Design the palm of a two-finger gripper: the piece that carries its servo and pivots and joins it to the wrist.

Datum: x forward, front face z = 0, origin midway between the crank axes.
- Gripper servo, from behind: axis at (0, 13.5), horn face at z = 3.6, ear tops 13.2 behind that. Case 22.2 x 11.8, its length along y from -2.8 to 19.4; ears 32.2 long, with screws at y = -5.6 and 22.2.
- Second crank: 5 mm sleeve at (0, -13.5).
- Guide links: 5 mm sleeves at (20, 5) and (20, -5). Their bosses run on the faces z = 0 and z = -5.
- Wrist: horn axis parallel to y at x = -37.5, z = -14.5. Horn face at y = -6.5, the servo on its +y side; two arms along x, 20 x 6.8, screws at ±4.5. The wrist's body, from y = -3.5 upward, is 33 wide and rounded about that axis, and the palm swings 90° each way round it.

Wrist torque is 0.10 N m, 0.18 at stall. Dry rooms, 100 a year.

Links running on both faces call for a flat plate, 5 thick. It is PLA, printed on its front face, which gives the second crank and the front links a smooth surface. The three pivot holes are then reamed to 5.03, for free running on 5 mm sleeves.

The servo's ears must sit 13.2 behind z = 3.6, so a block 18 wide thickens the plate to 9.6 there. The servo's case is located in a pocket in this block.

The wrist horn is square to the plate and lies to one side, so a tang 8 thick reaches back to it. The horn sits 1 mm deep in the tang, in a slot that shares the torque with the screws. The tang's face at y = -5.5 passes 2 mm from the wrist's body. The plate itself ends at x = -19.5, 18 ahead of the pitch axis, so at 90° it stands 1.5 clear of the wrist's side.

The tang slopes down toward the block but ends 1 short of it, in a sharp 3.6 step on the plate. There the plate alone carries the bending. Even if only the 8 mm of its width in line with the tang did the work, the stall torque of 180 N mm over 8 x 5²/6 = 33 mm³ gives 5.4 MPa. Tripled for the sharp corner that is 16 MPa, against about 50 for PLA, so the step can stay.

The part in CadQuery (millimetres):

```python
"""Palm."""

from math import cos, radians, sin, tan
import cadquery as cq


class MICRO:
    length, width, ear, pitch, rows, up, nose = 22.2, 11.8, 2.4, 27.8, (0,), 6.8, 5.9
    collar, collar_top, idler = 11.4, 10.8, 5.6
    hub, face, horn, horn_holes = 6.8, 15.6, 20, 4.5


MICRO.mid = MICRO.nose - MICRO.length / 2  # middle of the case, from the output
MICRO.ear_holes = [(MICRO.mid + end * MICRO.pitch / 2, y) for end in (-1, 1) for y in MICRO.rows]
MICRO.seat = MICRO.face - MICRO.ear  # from the ears' top to the horn's face
HORN_LET_IN = 1  # a micro horn lies so deep in the piece that it drives
SEAT_PLAY = 0.5  # round a servo's case
FIT = 0.3  # between printed pieces that slide
RECESS_DRAFT = 35  # leads a horn in, and prints on an upright wall without support
PILOT_MICRO = 1.6
CLEAR_MICRO = 2.3  # for 2 mm screws
MICRO_SHAFT_HOLE = 12.5
DRIVER_HOLE = 4.6
M4_SLEEVE = 5
PIVOT_PLAY = 0.03
M4_RUN = M4_SLEEVE + PIVOT_PLAY
TANG_X, TANG_R, TANG_Y, TANG_T, TANG_SLOT = -37.5, 14.5, -5.5, 8, 0.8
PALM_T, PALM_BACK_X, PALM_NOSE_X, PALM_NOSE_W = 5, -19.5, 25, 15
BLOCK_W, BLOCK_Y, BLOCK_EDGE_R = 18, (-8.6, 25.5), 1
MODULE = 1.125
TEETH = 24
GEAR_Y = MODULE * TEETH / 2
GEAR_Z = 2.6
BLOCK_T = MICRO.seat - GEAR_Z - HORN_LET_IN
GUIDE_X = 20
GUIDE_Y = 5


def polar(radius, angle):
    return cq.Vector(radius * cos(radians(angle)), radius * sin(radians(angle)))


def pivot_hole(d, low, high):
    """A pivot's hole along z with a lead-in at both ends."""
    return (
        cq.Workplane("XZ")
        .polyline([(0, low), (d / 2 + FIT, low), (d / 2, low + FIT), (d / 2, high - FIT), (d / 2 + FIT, high), (0, high)])
        .close()
        .revolve(360, (0, 0, 0), (0, 1, 0))
    )


def case_room(servo, depth):
    """The pocket that locates a servo's case, with its lead-in at z = 0."""
    size = servo.length + SEAT_PLAY, servo.width + SEAT_PLAY
    middle = cq.Workplane("XY", origin=(servo.mid, 0, 0))
    lead_in = middle.rect(size[0] + 2 * FIT, size[1] + 2 * FIT).extrude(FIT, taper=45)
    return middle.rect(*size).extrude(depth).union(lead_in)


def servo_seat(servo, pilot, pilot_depth, shaft_hole):
    """What a link leaves free for a servo that comes shaft first: z = 0 is the face under the ears, +z goes into the link."""
    collar = (
        cq.Workplane("XY", origin=(-servo.collar / 2, 0, 0))
        .slot2D(1.3 * servo.idler + 1, servo.idler + 1)
        .extrude(servo.collar_top - servo.ear + FIT)
    )
    shaft = (
        cq.Workplane("XY", origin=(0, 0, servo.up - servo.ear))
        .circle(shaft_hole / 2)
        .extrude(servo.face - servo.up)
    )
    pilots = cq.Workplane("XY").pushPoints(servo.ear_holes).circle(pilot / 2).extrude(pilot_depth)
    return case_room(servo, servo.up - servo.ear + FIT).union(collar).union(shaft).union(pilots)


def horn_seat(through):
    """What a piece leaves free for a micro horn, its two screws and the driver: z = 0 is the piece's face, +z goes into it."""
    spread = 2 * HORN_LET_IN * tan(radians(RECESS_DRAFT))
    recess = (
        cq.Workplane("XY")
        .slot2D(MICRO.horn + FIT + spread, MICRO.hub + FIT + spread)
        .extrude(HORN_LET_IN, taper=RECESS_DRAFT)
    )
    driver = cq.Workplane("XY").circle(DRIVER_HOLE / 2).extrude(through)
    screws = (
        cq.Workplane("XY")
        .pushPoints([(-MICRO.horn_holes, 0), (MICRO.horn_holes, 0)])
        .circle(CLEAR_MICRO / 2)
        .extrude(through)
    )
    return recess.union(driver).union(screws)


PALM_PIVOTS = [(0, -GEAR_Y), (GUIDE_X, GUIDE_Y), (GUIDE_X, -GUIDE_Y)]

tang_out, hub = TANG_Y - TANG_T, 8
palm = (
    cq.Workplane("XY")
    .polyline([(PALM_NOSE_X, -PALM_NOSE_W / 2), (PALM_NOSE_X, PALM_NOSE_W / 2), (BLOCK_W / 2, 18), (-BLOCK_W / 2, 18), (PALM_BACK_X, 8),
               (PALM_BACK_X, TANG_Y), (PALM_BACK_X - 6, TANG_Y), (PALM_BACK_X - 6, tang_out), (PALM_BACK_X + 3, tang_out), (0, -GEAR_Y - hub - 2)])
    .close()
    .extrude(-PALM_T)
)
for corner, radius in (((PALM_NOSE_X, -PALM_NOSE_W / 2), 4), ((PALM_NOSE_X, PALM_NOSE_W / 2), 4), ((PALM_BACK_X, 8), 5), ((PALM_BACK_X, TANG_Y), 2),
                       ((PALM_BACK_X + 3, tang_out), 8), ((0, -GEAR_Y - hub - 2), hub)):
    palm = palm.edges(cq.selectors.NearestToPointSelector((*corner, -PALM_T / 2))).fillet(radius)

block = (
    cq.Workplane("XY", origin=(0, sum(BLOCK_Y) / 2, 0))
    .rect(BLOCK_W, BLOCK_Y[1] - BLOCK_Y[0])
    .extrude(-BLOCK_T)
    .edges("|Z")
    .fillet(2)
    .faces("<Z")
    .edges()
    .fillet(BLOCK_EDGE_R)
)

# Tang: a drop that runs out into the plate
leaves = cq.Vector(TANG_X, -TANG_R) + polar(TANG_R, -50)
tang = (
    cq.Workplane("XZ", origin=(0, TANG_Y, 0))
    .moveTo(TANG_X, 0)
    .threePointArc((TANG_X - TANG_R, -TANG_R), (leaves.x, leaves.y))
    .lineTo(-BLOCK_W / 2 - 1, -BLOCK_T + 1)
    .lineTo(-BLOCK_W / 2 - 1, 0)
    .close()
    .extrude(TANG_T)
)
tang_slot = (
    cq.Workplane("XZ", origin=(TANG_X, tang_out + TANG_SLOT, -TANG_R))
    .slot2D(2 * MICRO.horn_holes + DRIVER_HOLE + FIT, DRIVER_HOLE + FIT)
    .extrude(TANG_SLOT, taper=-RECESS_DRAFT)
)
horn = horn_seat(TANG_T).rotate((0, 0, 0), (1, 0, 0), 90).translate((TANG_X, TANG_Y, -TANG_R))
gripper_servo = (
    servo_seat(MICRO, PILOT_MICRO, 7, MICRO_SHAFT_HOLE)
    .rotate((0, 0, 0), (0, 0, 1), 90)
    .translate((0, GEAR_Y, -BLOCK_T))
)

palm = palm.union(block).union(tang).cut(horn).cut(tang_slot).cut(gripper_servo)
for x, y in PALM_PIVOTS:
    palm = palm.cut(pivot_hole(M4_RUN, -PALM_T, 0).translate((x, y, 0)))

result = palm
```
